Inside a robot's head, one piece must carry the shells and a camera and tilt them 15° up and down. Measured from the tilt axis, a servo's round horn faces outward 44 mm from the middle on the robot's left, with four M3 threads on a 14 mm circle; on the other side a 6 mm pin in a clip bush needs an 8 mm hole through a 3 mm wall. The head shell's two cheeks bear 47 mm either side of the middle, each held by M3 screws 18 mm ahead of and behind the axis and 6 mm below it, and by one 18 mm above it. The camera's back stands 50 mm ahead of the axis, with two M3 threads 21 mm apart on a level line and its lead leaving from the centre. The servo's bracket reaches 17 mm ahead of the axis. Peak torque is 2 N m. Ten a year.

Two side faces and a front face at right angles suggest a U of bent sheet. I use 3 mm 5052-H32, which takes a 3 mm inside bend; 6061-T6 tends to crack at that radius.

The arms are 94 mm apart outside and 88 mm inside, so the servo's horn and the shell's cheeks touch opposite faces of the same arm. The front web stands 50 mm ahead of the axis and leaves 30 mm to the servo's bracket. An 11 mm hole in it lets the camera's lead run straight back.

One arm has four 3.4 mm holes for the horn, and the other the 8 mm hole for the bush. At 2 N m each horn screw carries 2 / (4 × 0.007) = 71 N, which is light for 3 mm aluminium. The three shell screws on each side go into threads in the arms, since nobody can reach a nut once the head is closed. The frame runs from 16 mm below the axis to 25 mm above it, to take in the upper screw.

The part in build123d (millimetres):

```python
"""Head frame. The origin is on the web's front face, 50 ahead of the tilt axis and level with it; x points to the robot's right, y up and z back."""

import math
from build123d import *

CLEAR = {3: 3.4, 4: 4.5, 5: 5.5, 6: 6.6}  # clearance holes
HORN_PCD = 14
YOKE_T = 3
CRADLE_HALF = 47
CRADLE_X = 50
HEAD_SCREWS, HELMET_SCREW, CAMERA_HOLES = [(-18, -6), (18, -6)], (0, 18), 10.5


def sin(a):
    return math.sin(math.radians(a))


def cos(a):
    return math.cos(math.radians(a))


def ring_of(pcd, count, start=0):
    return [(pcd / 2 * cos(start + 360 * k / count), pcd / 2 * sin(start + 360 * k / count)) for k in range(count)]


CUT = Mode.SUBTRACT


def outline(points):
    """A face through (x, y) or (x, y, corner radius)."""
    with BuildSketch() as sketch:
        Polygon(*[p[:2] for p in points], align=None)
        for p in points:
            if len(p) > 2:
                fillet(sketch.vertices().sort_by_distance(p[:2])[0], p[2])
    face = sketch.face()
    return face if face.normal_at().Z > 0 else -face


def prism(face, z0, z1, mode=Mode.ADD, at=Location()):
    extrude(at * Pos(0, 0, z0) * face, amount=z1 - z0, dir=Plane(at).z_dir, mode=mode)


def spots(d, points):
    with Locations(*points):
        Circle(d / 2, mode=CUT)


def channel(web, flanges, half, t, span):
    """A sheet bent up at x = -half and half, inside radius t, over a span of y. The flanges are drawn as (y, z)."""
    with BuildPart() as piece:
        prism(web, 0, t)
        for side, flange in zip((-1, 1), flanges):
            with BuildSketch(Plane.XZ.offset(-span[1])), Locations((side * (half - 2 * t), 2 * t)):
                Circle(2 * t)
                Circle(t, mode=CUT)
                Rectangle(2 * t, 2 * t, align=(Align.MIN if side > 0 else Align.MAX, Align.MAX), mode=Mode.INTERSECT)
            extrude(amount=span[1] - span[0])
            prism(flange, side * (half - t / 2) - t / 2, side * (half - t / 2) + t / 2, at=Location(Plane.YZ))
    return piece.part


def flange(span, t, height, r=5):
    return outline([(span[0], 2 * t), (span[1], 2 * t), (span[1], height, r), (span[0], height, r)])


def head_frame_faces():
    span, arms = (-16, 25), []
    with BuildSketch() as web:
        with Locations((0, sum(span) / 2)):
            Rectangle(2 * (CRADLE_HALF - 2 * YOKE_T), span[1] - span[0])
        spots(11, [(0, 0)])
        spots(CLEAR[3], ring_of(2 * CAMERA_HOLES, 2))
    for driven in (True, False):
        with BuildSketch() as arm:
            add(flange(span, YOKE_T, CRADLE_X + 25, 8))
            with Locations((0, CRADLE_X)):
                spots(3, [(z, x) for x, z in [*HEAD_SCREWS, HELMET_SCREW]])
                spots(*((CLEAR[3], ring_of(HORN_PCD, 4)) if driven else (8, [(0, 0)])))
        arms.append(arm.face())
    return web.face(), arms, CRADLE_HALF, YOKE_T, span


result = channel(*head_frame_faces())
```
